Design the piece that joins a small robot's plastic helmet to its metal deck and closes the helmet from below; people lift the 1.7 kg robot by its head, so it must bear 50 N upward. With the datum on the deck's top, midway between the helmet's two screw bosses (mm), these bosses are 4 across, 13.3 either side, and end 38 up with holes for 2 mm tapping screws, while the deck takes 2 mm screws from below, 3.5 either side, level with the datum and 14 ahead, and has a 9.5 hole 7 ahead for three thin wires. The helmet's edge is 6.5 up and climbs from 8 behind to 20 up at 22 behind; inside it is 36 to 37 wide and ends 23 behind, narrowing to 27 over the last 4, but it is about 33 wide between ribs that stand 7.5 to 15 ahead. A visor, its inner face 11 wide at 26 ahead and slanting back to 32 wide at 15 ahead, rests its ledge on this piece 8.1 up. Yearly need: 1,000.

Everything in the head goes in from below, so this piece has to be lid, support and screw access at once. One ABS moulding does it: a hollow block 19 x 26 mm on the deck, a 1.6 mm floor that fills the helmet's opening but for a 2 mm slit at the nape, and two tall wells. With that slit the helmet is not yet closed: the floor ends 21 mm behind the datum and must run on to 22.9 mm, which leaves the 0.2 mm of play that it has at the sides.

The wells let the helmet's screws be driven from underneath, so none show outside. Each has a 4.2 mm bore for a 3.8 mm screw head and ends in a 1.6 mm seat, and its rim reaches 1.2 mm over the helmet's boss to centre it. The block is kept to 19 mm so that the wells' mouths stay open beside it.

A 50 N lift puts 25 N on each well. Its thinnest ring, 6.6 mm outside and 4.2 mm inside, has 20 mm², so the pull is 1.2 MPa. The floor is worked harder, since each well's axis lies 3.7 mm outside the block: 25 N x 3.7 mm = 93 N mm. Borne by a strip 1.6 mm thick and no wider than the well's foot, 7.2 mm, that is 30 MPa, still below the 40 MPa or so at which ABS yields.

Four posts inside the block take the deck's screws. The wire hole is 8 mm, smaller than the deck's, so wires touch plastic and not the metal edge.

CAD program (FreeCAD, mm):

```python
"""Neck. A hollow block on the deck, with the head's floor and two long wells for the helmet's screws.

The deck's top is at z = 91; x = y = 0 lies midway between the helmet's bosses, and -y is ahead."""

import math
import FreeCAD as App
import Part
from FreeCAD import Vector

M2_CLEAR = 2.4
PILOT = 1.6
DECK_Z = 91
WALL, PLAY, INSIDE_ROUND = 1.6, 0.2, 0.8
FACE_Y, CHEEK_Y, SIDE_Y, NAPE_Y = -29.5, -16.5, 16, 25
FACE_X, CHEEK_X, HEAD_X, NAPE_CORNER = 7, 19.2, 20.2, (6, 5)
CHIN_Z = 97.5
FACE_LEAN, SIDE_LEAN = 1, 1.2  # degrees by which the walls lean in toward the crown
JOWL = ((8, CHIN_Z), (22, 111))  # the lower rim rises to the nape
CHEEK_RIB, CHEEK_RIB_END = 1.2, -7.5  # how far the helmet's ribs behind the visor's ends stand in from its wall, and the y at which they end
EYE_Z = 118
BOSS, HELMET_BOSS = 4, (13.3, 0, 129)  # where the two short bosses under the roof end
WELL_D, WELL_BORE, WELL_SOCKET = 6.6, 4.2, 1.2  # the neck's long wells reach up and sit over them
NECK_X, NECK_Y, NECK_WALL = 9.5, (-20, 6), 2
NECK_SCREW_PITCH, NECK_HOLE, NECK_HOLE_Y = (7, 14), 8, sum(NECK_Y) / 2
HEAD_PILOT_DEEP = 7.2
DRAFT = 1
UP, DOWN = Vector(0, 0, 1), Vector(0, 0, -1)

NECK_SCREWS = [(x * NECK_SCREW_PITCH[0] / 2, NECK_HOLE_Y + y * NECK_SCREW_PITCH[1] / 2) for x in (-1, 1) for y in (-1, 1)]


def upright(a, b, lean):
    """A wall that stands on a line of the plan: a point of it and its outward normal."""
    foot = Vector(a[0], a[1], CHIN_Z)
    out = Vector(b[1] - a[1], a[0] - b[0], 0).normalize()
    out = out * math.copysign(1, out.dot(foot))
    return foot, out * math.cos(math.radians(lean)) + Vector(0, 0, math.sin(math.radians(lean)))


def moved(facets, out):
    return [(foot + normal * out, normal) for foot, normal in facets]


FRONT_FACETS = [upright((0, FACE_Y), (FACE_X, FACE_Y), FACE_LEAN), upright((FACE_X, FACE_Y), (CHEEK_X, CHEEK_Y), FACE_LEAN)]
SIDE_FACET, NAPE_FACET = upright((CHEEK_X, CHEEK_Y), (HEAD_X, SIDE_Y), SIDE_LEAN), upright((0, NAPE_Y), (1, NAPE_Y), SIDE_LEAN)
FACE_FACETS = [*FRONT_FACETS, SIDE_FACET]
WALL_FACETS = [*FACE_FACETS, upright((HEAD_X, SIDE_Y), (HEAD_X, NAPE_Y), SIDE_LEAN), upright((HEAD_X, NAPE_Y - NAPE_CORNER[1]), (HEAD_X - NAPE_CORNER[0], NAPE_Y), SIDE_LEAN), NAPE_FACET]
HEAD_BOX = (60, 80, 80)


def cut_block(facets, y_from=FACE_Y - 5, y_to=NAPE_Y + 5):
    """A block between two y, trimmed on both sides by the facets."""
    block = Part.makeBox(HEAD_BOX[0], y_to - y_from, HEAD_BOX[2], Vector(-HEAD_BOX[0] / 2, y_from, EYE_Z - HEAD_BOX[2] / 2))
    for foot, normal in facets:
        for side in (1, -1) if abs(normal.x) > 1e-6 else (1,):
            outside = Part.makeBox(200, 200, 200, Vector(-100, -100, 0))
            outside.Placement = App.Placement(
                Vector(side * foot.x, foot.y, foot.z),
                App.Rotation(UP, Vector(side * normal.x, normal.y, normal.z)),
            )
            block = block.cut(outside)
    return block


def rim(up=0):
    """The side view (y, z) of the helmet's lower rim, or of a face so much higher."""
    (y0, z0), (y1, z1) = JOWL
    back = up * math.tan(math.atan2(z1 - z0, y1 - y0) / 2)
    reach = HEAD_BOX[1]
    return [(-reach, z0 + up), (y0 - back, z0 + up), (y1 - back, z1 + up), (reach, z1 + up)]


def across(profile):
    """A side view (y, z), drawn right through the head."""
    points = [Vector(-HEAD_BOX[0] / 2, y, z) for y, z in profile]
    return Part.Face(Part.makePolygon([*points, points[0]])).extrude(Vector(HEAD_BOX[0], 0, 0))


def rounded_outline(width, length, radius, z):
    """A rectangle with round corners, centred on the neck."""
    x, y = width / 2 - radius, length / 2 - radius
    corners = [(x, y), (-x, y), (-x, -y), (x, -y)]
    arcs = [
        Part.makeCircle(radius, Vector(cx, NECK_HOLE_Y + cy, z), UP, 90 * i, 90 * (i + 1))
        for i, (cx, cy) in enumerate(corners)
    ]
    edges = []
    for arc, following in zip(arcs, [*arcs[1:], arcs[0]]):
        start = arc.valueAt(arc.LastParameter)
        end = following.valueAt(following.FirstParameter)
        edges += [arc, Part.LineSegment(start, end).toShape()]
    return Part.Wire(edges)


def drafted_block(width, length, radius, z_from, z_to):
    """A block with round corners that widens upward by the draft."""
    grow = (z_to - z_from) * math.tan(math.radians(DRAFT))
    return Part.makeLoft([
        rounded_outline(width, length, radius, z_from),
        rounded_outline(width + 2 * grow, length + 2 * grow, radius + grow, z_to),
    ], True, True)


def post(at, d, length, draft=0.6 * DRAFT, along=UP):
    """A round boss or cored hole of diameter d at the place at, which widens along its direction by its draft (or narrows, if this is negative)."""
    return Part.makeCone(d / 2, d / 2 + length * math.tan(math.radians(draft)), length, at, along)


def pilots(places, deep, d=PILOT):
    """Cored holes for tapping screws."""
    return [post(at, d, deep, -0.6 * DRAFT) for at in places]


NECK_FLOOR = (CHIN_Z, CHIN_Z + WALL)
HELMET_BOSSES = [Vector(side * HELMET_BOSS[0], HELMET_BOSS[1], HELMET_BOSS[2]) for side in (1, -1)]
NECK_PILOTS = [Vector(x, y, DECK_Z) for x, y in NECK_SCREWS]


def neck_room():
    z = DECK_Z + WALL
    room = drafted_block(2 * (NECK_X - NECK_WALL), NECK_Y[1] - NECK_Y[0] - 2 * NECK_WALL, 1.5, z, NECK_FLOOR[1])
    return room.makeFillet(INSIDE_ROUND, [e for e in room.Edges if abs(e.CenterOfMass.z - z) < 0.01])


def screw_well(boss):
    """Room for a screw and its driver, from under the head's floor up to a boss of the helmet."""
    under = boss - Vector(0, 0, WALL)
    well = post(under, WELL_BORE, under.z - CHIN_Z, along=DOWN)
    return well.fuse(Part.makeCylinder(M2_CLEAR / 2, WALL, under))


neck = cut_block([*moved(FRONT_FACETS, -2 * WALL - 2 * PLAY), *moved([SIDE_FACET], -WALL - CHEEK_RIB - PLAY)], y_to=0)
neck = neck.fuse(cut_block(moved(WALL_FACETS, -WALL - PLAY), y_from=CHEEK_RIB_END + 2 * PLAY, y_to=JOWL[1][0] - 1)).removeSplitter()
neck = neck.common(across([*rim(), *reversed(rim(WALL))]))
neck = neck.fuse(drafted_block(2 * NECK_X, NECK_Y[1] - NECK_Y[0], 1.5, DECK_Z, NECK_FLOOR[0]))
for boss in HELMET_BOSSES:
    neck = neck.fuse(post(boss + Vector(0, 0, WELL_SOCKET), WELL_D, boss.z + WELL_SOCKET - NECK_FLOOR[1], along=DOWN))
    neck = neck.cut(post(boss, BOSS + 0.1, WELL_SOCKET, 12))
neck = neck.removeSplitter()
floors = [
    face for face in neck.Faces
    if face.BoundBox.ZLength < 0.01 and min(abs(face.CenterOfMass.z - z) for z in NECK_FLOOR) < 0.01
]
neck = neck.makeFillet(INSIDE_ROUND, [
    edge for face in floors for wire in face.Wires if not wire.isSame(face.OuterWire) for edge in wire.Edges
])
neck = neck.cut([neck_room(), *[screw_well(boss) for boss in HELMET_BOSSES]])
neck = neck.fuse([
    post(at + Vector(0, 0, HEAD_PILOT_DEEP + 1.2), BOSS + 0.2, HEAD_PILOT_DEEP, DRAFT, DOWN) for at in NECK_PILOTS
]).removeSplitter()
neck = neck.cut(pilots(NECK_PILOTS, HEAD_PILOT_DEEP))
neck = neck.cut(Part.makeCylinder(NECK_HOLE / 2, WALL, Vector(0, NECK_HOLE_Y, DECK_Z)))

result = neck.removeSplitter()
Part.show(result)
```
